This frame forms the root, tip and rear edge of a survey drone's left tail panel, and carries its control surface and servo. Datum: x outward along the panel from the fuselage axis, y aft from the root's leading edge; mm.

- Panel: symmetrical section, 12% thick; chord 168.5 at x 40, 125 at x 290, leading edge there y 47.5. Skins 0.5 thick cover x 58–290.
- Root meets a near-round cone, 98 wide at y 0, 65 at y 168; panel raised 36°.
- Spar: 8 tube from (24, 39) to (288, 81).
- Control surface: hinge line y 137, x 61–323, nose radius 3.7, ±25°; 2 mm rod; 4.6 notch at x 172. Bushes 3.5 × 3.
- Servo 30 × 10 × 35, flat, axis 46 ahead of the hinge, arm at x 165; 46 N push. Its plug and socket, together 8 × 4.5 × 16, lie inboard of it, about x 119.5, y 98.
- Cover 63 × 49 underneath; 2.2 screws at x 115.5 and 153.5, y 78.5 and 118.5.
- Leads enter at y 86.
- Outdoors; 120 a year.

Hinge, servo and cover only work if they agree in position, so root, hinge rail, servo tray and tip are one print in PA12. No tool is needed for the hollow root and tip, whose walls are 1 to 1.6 mm.

Root and tip show as outer surface. Where the skins lie, the frame steps down 0.6 mm, for 0.5 of skin and 0.1 of glue, with laps of 8 mm at root and tip and 7.2 mm along the hinge rail.

The servo lies in a pocket braced by four 1.2 mm ribs that reach the upper skin. Two more ribs run back to the hinge rail, so the 46 N push stays within the frame.

Three lugs hold the hinge bushes. The middle one, 4 mm wide, stands in the surface's notch, 7 mm outboard of the servo arm, and alone fixes it lengthwise. Gaps of 2 mm at the ends leave room for heat and print scatter. A 2.4 mm bore through the root lets the hinge rod in from the inner end.

The part in CadQuery (millimetres):

```python
"""Left tail frame. Here y runs from the leading edge of the wing root: the brief's y 0 is 583."""

import math
import cadquery as cq

BOND = 0.1
SKIN = 0.5  # wing and tail skins
WALL = 1.2  # printed pieces
PILOT = 1.75  # holes for thread-forming screws
HULL = [(-320, 44, 154.5, 235, 0.45), (-290, 55, 148.5, 247.5, 0.6), (-240, 67, 143.5, 262, 0.85), (-170, 78.5, 139.5, 276, 1), (-90, 84.5, 137.5, 284.5, 1), (0, 86, 137, 287, 1),
        (100, 84, 137.5, 284, 1), (200, 79, 139, 276, 1), (300, 72.5, 141, 266, 1), (400, 64.5, 144, 254.5, 0.8), (500, 56, 147.5, 243.5, 0.65), (600, 47.5, 151.5, 234, 0.45),
        (700, 38, 158, 226, 0.25), (810, 26, 167, 219, 0)]
HULL_DRAFT = 2
TAIL_X, TAIL_LE, TAIL_CHORD, TAIL_THICK = (40, 290), (583, 630.5), (168.5, 125), 0.12
EDGE = 0.7
TAIL_Z = 191
DIHEDRAL = 36
TAIL_TIP = [(290, 630.5, 755.5), (311, 638, 756), (334, 657, 757.5), (354, 682, 759.5), (369, 717, 762), (376, 752, 764)]
TAIL_ROOT_X = 58
TAIL_SPAR_D, TAIL_SPAR, TAIL_LEAD_Y = 8, ((24, 622), (288, 664)), 669
RUDDER_X, HINGE_Y, NOSE, HORN_X, SLOPE = (61, 323), 720, 3.7, 165, 3.3
HINGE_D = 2
HINGE_BUSH = (3.5, 3)
LUG = 9.5
END_GAP = 2  # at each end of a surface: 0.8 for its growth from 20 to 60 C, the rest for the scatter of sintering
HORN_LUG = 7
HORN_LUG_W = 4
HORN_LUG_R = 2.8
LINK = 46
SERVO, SERVO_GAP, SERVO_AXIS = (30, 10, 35), 4, 7.5
COVER_X = (-54, 9)
COVER_Y = (-63, -14)
COVER_Z = -5.3
COVER_SCREWS = [(x, y) for x in (-49.5, -11.5) for y in (-58.5, -18.5)]

TAIL_SPAR_AT = cq.Plane(
    origin=(*TAIL_SPAR[0], 0),
    xDir=(0, 0, 1),
    normal=(TAIL_SPAR[1][0] - TAIL_SPAR[0][0], TAIL_SPAR[1][1] - TAIL_SPAR[0][1], 0),
)
TAIL_SPAR_LONG = round(math.dist(*TAIL_SPAR))
MIDDLE_LUG = (HORN_X + HORN_LUG - HORN_LUG_W / 2, HORN_X + HORN_LUG + HORN_LUG_W / 2)


def between(a, b, t):
    return a + (b - a) * t


def block(x, y, z):
    """A box between the limits x, y and z; one number means that far to each side."""
    x, y, z = (sorted(v) if isinstance(v, tuple) else (-v, v) for v in (x, y, z))
    return cq.Workplane().box(x[1] - x[0], y[1] - y[0], z[1] - z[0], centered=False).translate((x[0], y[0], z[0]))


def rod(d, x0, x1, y=HINGE_Y):
    """A cylinder along x, on the hinge line unless y says otherwise."""
    return cq.Workplane("YZ", origin=(x0, y, 0)).circle(d / 2).extrude(x1 - x0)


def at_link(part):
    """At the horn, with y along the lower skin."""
    return part.rotate((0, 0, 0), (1, 0, 0), SLOPE).translate((HORN_X, HINGE_Y, 0))


def quarter(wide, high, fullness, lean):
    """Seven points at even steps along a quarter of a full ellipse, from its flank to its pole."""
    fine = []
    for k in range(200):
        t = math.pi / 2 * (k / 200)
        r = math.cos(t) ** (2 / fullness)
        fine.append((wide * r, (high - math.copysign(lean * wide, high) * r) * math.sin(t) ** (2 / fullness)))
    fine.append((0, high))
    run = [0]
    for a, b in zip(fine, fine[1:]):
        run.append(run[-1] + math.dist(a, b))
    points = [fine[0]]
    for k in range(1, 6):
        s = run[-1] * k / 6
        i = next(i for i in range(200) if run[i + 1] > s)
        t = (s - run[i]) / (run[i + 1] - run[i])
        points.append(tuple(between(a, b, t) for a, b in zip(fine[i], fine[i + 1])))
    return points + [fine[-1]]


def section(y, wide, keel, mid, crown, below, above, lean):
    """The outline across y, as a left and a right curve."""
    half = quarter(wide, keel - mid, below, lean)[::-1] + quarter(wide, crown - mid, above, lean)[1:]
    ends = math.dist(half[0], half[1]), math.dist(half[-1], half[-2])
    outline = cq.Workplane("XZ", origin=(0, y, 0))
    for side in (1, -1):
        outline = outline.spline(
            [(side * x, mid + z) for x, z in half],
            tangents=[(side * ends[0], lean * ends[0]), (-side * ends[1], lean * ends[1])],
            parameters=list(range(13)),
            scale=False,
        )
    return outline.wire().val()


def hull(inset):
    """The fuselage from a little ahead of the nose seam to the tail, so far under its outside, as the tail panel sees it."""
    sections = []
    for k, (y, *sizes, full) in enumerate(HULL):
        a, b = HULL[max(k - 1, 0)], HULL[min(k + 1, len(HULL) - 1)]
        wide, keel, crown = (
            v + sign * inset * math.hypot(1, (b[i] - a[i]) / (b[0] - a[0]))
            for i, v, sign in zip((1, 2, 3), sizes, (-1, 1, -1))
        )
        mid = between(sizes[1], sizes[2], 0.5 + 0.06 * full)
        sections.append(section(y, wide, keel, mid, crown, 2 + 0.8 * full, 2 + 0.35 * full, math.tan(math.radians(HULL_DRAFT))))
    body = cq.Workplane(obj=cq.Solid.makeLoft(sections))
    return body.translate((0, 0, -TAIL_Z)).rotate((0, 0, 0), (0, 1, 0), DIHEDRAL)


def foil_points(le, chord, thick, inset, start, end):
    """Upper and lower curve of a four-digit section, from the front, so far under its outside."""
    def on(s, side):
        f = s * s
        half = 5 * thick * (0.2969 * s - 0.126 * f - 0.3516 * f**2 + 0.2843 * f**3 - 0.1036 * f**4)
        return cq.Vector(le + f * chord, side * (half * chord + EDGE * f))

    def under(s, side):
        along = (on(s + 1e-5, side) - on(s, side)).normalized()
        return on(s, side) + cq.Vector(along.y, -along.x) * (side * inset)

    return [[under(between(start**0.5, end**0.5, k / 10), side) for k in range(11)] for side in (1, -1)]


def foil_wire(x, le, chord, thick=TAIL_THICK, inset=0.0, start=0.0, end=1.0):
    upper, lower = foil_points(le, chord, thick, inset, start, end)
    plane = cq.Workplane("YZ", origin=(x, 0, 0))
    if (upper[0] - lower[0]).Length < 0.01:
        return plane.spline(upper[::-1] + lower[1:], parameters=list(range(21))).close().val()
    steps = list(range(11))
    return (
        plane.spline(upper[::-1], parameters=steps)
        .lineTo(lower[0].x, lower[0].y)
        .spline(lower, parameters=steps)
        .close()
        .val()
    )


def station(x):
    """Leading edge and chord at x."""
    t = (x - TAIL_X[0]) / (TAIL_X[1] - TAIL_X[0])
    return between(*TAIL_LE, t), between(*TAIL_CHORD, t)


def foil(x0, x1, inset=0.0, start=0.0, end=1.0):
    """A length of tail, between two shares of its chord."""
    wires = [foil_wire(x, *station(x), inset=inset, start=start, end=end) for x in (x0, x1)]
    return cq.Workplane(obj=cq.Solid.makeLoft(wires, True))


def rib_body(x0, x1):
    """What the skins are bonded on."""
    return foil(x0, x1, SKIN + BOND, 0, 0.95)


def room(x0, x1):
    """The hollow of a printed rib."""
    return foil(x0, x1, 1 + SKIN + BOND, 0.03, 0.8)


def tip(rows, inset=0.0):
    """A rounded tip, or the hollow in it. Where the chord runs out, some thickness stays."""
    cuts = dict(inset=inset, start=0.07, end=0.84) if inset else {}
    wires = [foil_wire(x, le, te - le, max(TAIL_THICK, 2.4 / (te - le)), **cuts) for x, le, te in rows]
    return cq.Workplane(obj=cq.Solid.makeLoft(wires))


def tray_ribs():
    """Where they stand, from the front of the servo to its rear."""
    return [-LINK - SERVO_AXIS + between(-0.8, SERVO[0] + 0.8, k / 3) for k in range(4)]


def servo_tray():
    """Floor, pocket and screw bosses for a servo, four ribs under the top skin and two to the hinge rail; not yet cut to the aerofoil."""
    x0, y0, y1 = COVER_X[0] + 2, -LINK - SERVO_AXIS, -LINK - SERVO_AXIS + SERVO[0]
    rail = -NOSE - 1.5
    tray = (
        block((COVER_X[0] - 4, COVER_X[1] + 4), (COVER_Y[0] - 2.5, rail), (-9, COVER_Z + 1.7))
        .union(block((x0 - 1.4, 7.5), (y0 - 1.4, y1 + 1.4), (-6, SERVO[1] / 2 + 1.2)))
        .union(cq.Workplane(origin=(0, 0, -6)).pushPoints(COVER_SCREWS).circle(5.4 / 2).extrude(8.5))
    )
    for y in tray_ribs():
        tray = tray.union(block((x0 - 1.4, 7.5), (y - WALL / 2, y + WALL / 2), (0, 20)))
    for x in (x0 - 1.4, 6.3):
        tray = tray.union(block((x, x + WALL), (y1, rail), (-6, 3)))
    return at_link(tray)


def servo_seat():
    """What is taken from the tray: the land of the cover, the pocket for servo and plug, room for the arm and the leads."""
    x0, x1 = COVER_X[0] + 2, -SERVO_GAP
    y0, y1 = -LINK - SERVO_AXIS, -LINK - SERVO_AXIS + SERVO[0]
    roof = SERVO[1] / 2 + 0.1
    ribs = tray_ribs()
    seat = (
        block((COVER_X[0] - 0.3, COVER_X[1] + 0.3), (COVER_Y[0] - 0.3, COVER_Y[1] + 0.3), (-12, COVER_Z))
        .union(block((x0, x1 + 0.2), (y0 - 0.2, y1 + 0.2), (-12, roof)))
        .union(block((x1, 6), (y0 - 0.2, y1 - 10), (-12, roof)))
        .union(block((x0 - 3, x0 + 9), (y0 - 1.6, y0 + 6), (0, roof)))
    )
    for a, b in zip(ribs, ribs[1:]):
        seat = seat.union(block((x1 - SERVO[2] + 4, x1 - 4), (a + 2.5, b - 2.5), 20))
    seat = seat.union(cq.Workplane(origin=(0, 0, -8)).pushPoints(COVER_SCREWS).circle(PILOT / 2).extrude(12))
    return at_link(seat)


def cove(back, x0, x1):
    """All behind a line that lies so far ahead of the surface's nose."""
    return block((x0, x1), (HINGE_Y - NOSE - back, HINGE_Y + 120), 40)


def middle_lug():
    web = block(MIDDLE_LUG, (HINGE_Y - NOSE - 1.5, HINGE_Y), HORN_LUG_R - 0.1)
    return rod(2 * HORN_LUG_R, *MIDDLE_LUG).union(web)


def hinge_bores():
    """Seats of the bushes, and the way of the rod, which goes in from the root."""
    d, deep = HINGE_BUSH[0] + BOND, HINGE_BUSH[1]
    root, end = RUDDER_X[0] - END_GAP, RUDDER_X[1] + END_GAP
    return (
        rod(HINGE_D + 0.4, RUDDER_X[0] - 40, RUDDER_X[1] + LUG - 1.2)
        .union(rod(d, root - deep, root + 1))
        .union(rod(d, MIDDLE_LUG[0] - 1, MIDDLE_LUG[0] + deep))
        .union(rod(d, end - 1, end + deep))
    )


def make_left_tail_frame():
    """Root, hinge rail, servo tray and tip of a tail panel; the skins lie between root and tip."""
    (x0, x1), seam = RUDDER_X, TAIL_X[1]

    inside = room(30, seam + 5).cut(cove(2, x0 - 20, x1)).cut(cove(9, *MIDDLE_LUG))
    frame = (
        cove(8, x0 - 5, seam)
        .cut(inside)
        .union(servo_tray())
        .union(block((TAIL_ROOT_X - 2, TAIL_ROOT_X + 8), 900, 40))
        .union(block((seam - 8, seam + 2), 900, 40))
        .intersect(rib_body(50, seam + 1))
        .union(at_link(block(COVER_X, COVER_Y, (COVER_Z, COVER_Z + 1.5))))
        .union(foil(15, TAIL_ROOT_X).cut(hull(-BOND)))
        .union(tip(TAIL_TIP))
    )

    # hollows in root and tip
    hollows = (
        room(20, TAIL_ROOT_X + 9)
        .cut(hull(-BOND - WALL))
        .union(room(seam - 9, seam + 4))
        .union(tip(TAIL_TIP[:-2], 1).intersect(block((seam + 3, 400), 900, 40)))
        .cut(cove(2, x0 - 40, x1 + 13))
        .cut(cq.Workplane(TAIL_SPAR_AT).circle((TAIL_SPAR_D + 2.4) / 2).extrude(TAIL_SPAR_LONG + 1.5))
        .cut(cq.Workplane(TAIL_SPAR_AT).rect(40, WALL).extrude(TAIL_SPAR_LONG + 1.5))
    )

    return (
        frame.cut(hollows)
        .cut(cove(0.8, x0 - END_GAP, x1 + END_GAP))
        .cut(servo_seat())
        .union(middle_lug())
        .cut(hinge_bores())
        .cut(cq.Workplane(TAIL_SPAR_AT).circle((TAIL_SPAR_D + 0.2) / 2).extrude(TAIL_SPAR_LONG + 0.2))
        .cut(rod(6, 20, TAIL_ROOT_X, TAIL_LEAD_Y))
    )


result = make_left_tail_frame()
```
